- Opens and shuts a hand-operated coolant line with a quarter turn.
- Measured from its centre: two PTFE seats on the flow axis, each with a spherical face of 16 mm radius between 20 and 24 mm diameter.
- Turned by a stem at right angles to the flow. The stem's flat tongue is 3.9 mm thick and 9.95 mm wide, and its tip stands 13 mm from the centre. Torque is about 1 N m.
- When shut, 10 bar must be able to push the ball onto the downstream seat without bending the stem.
- Line bore 20 mm; 60 l/min of water-glycol at 60 °C.
- Housing bore: 34 mm.
- Needed: 1,000 a year.

The seats fix a 32 mm sphere. I make it in stainless 304: turned, slotted, then ground and polished, since its surface is the seal.

The bore is 20 mm, the same as the line. It can hardly be larger: when shut, its rounded edge already passes just outside the seat's band, and a 22 mm bore would cut into it. The edge is rounded by 0.3 mm so that it does not shave the PTFE as it sweeps across.

The slot is 4 mm wide and runs right across the ball, square to the bore. When the valve is shut it therefore lies along the flow, and the ball can slide on the tongue onto its seat. Its floor is 12.8 mm from the centre, 0.2 mm clear of the tongue's tip, and leaves 2.8 mm of metal over the bore. At 1 N m the tongue bears on its sides with about 15 MPa on average, low for this steel.

The part in CadQuery (millimetres):

```python
"""Ball. Its bore lies along z, the slot for the spindle on +x."""

import math

import cadquery as cq

FEED_BORE = 20
BALL_D = 32
BALL_EDGE = 0.3
SLOT_W, SLOT_FLOOR = 4, 12.8

# Centre of the edge rounding, and where it runs into the sphere
edge_x = FEED_BORE / 2 + BALL_EDGE
edge_z = math.sqrt((BALL_D / 2 - BALL_EDGE) ** 2 - edge_x**2)
scale = (BALL_D / 2) / (BALL_D / 2 - BALL_EDGE)
end_x, end_z = edge_x * scale, edge_z * scale

ball = (
    cq.Workplane("XZ")
    .moveTo(FEED_BORE / 2, -edge_z)
    .lineTo(FEED_BORE / 2, edge_z)
    .threePointArc((edge_x, edge_z + BALL_EDGE), (end_x, end_z))
    .threePointArc((BALL_D / 2, 0), (end_x, -end_z))
    .threePointArc((edge_x, -edge_z - BALL_EDGE), (FEED_BORE / 2, -edge_z))
    .close()
    .revolve(360, (0, 0, 0), (0, 1, 0))
)

slot = (
    cq.Workplane("XY")
    .box(BALL_D - SLOT_FLOOR, 2 * BALL_D, SLOT_W, centered=(False, True, True))
    .translate((SLOT_FLOOR, 0, 0))
)

result = ball.cut(slot)
```
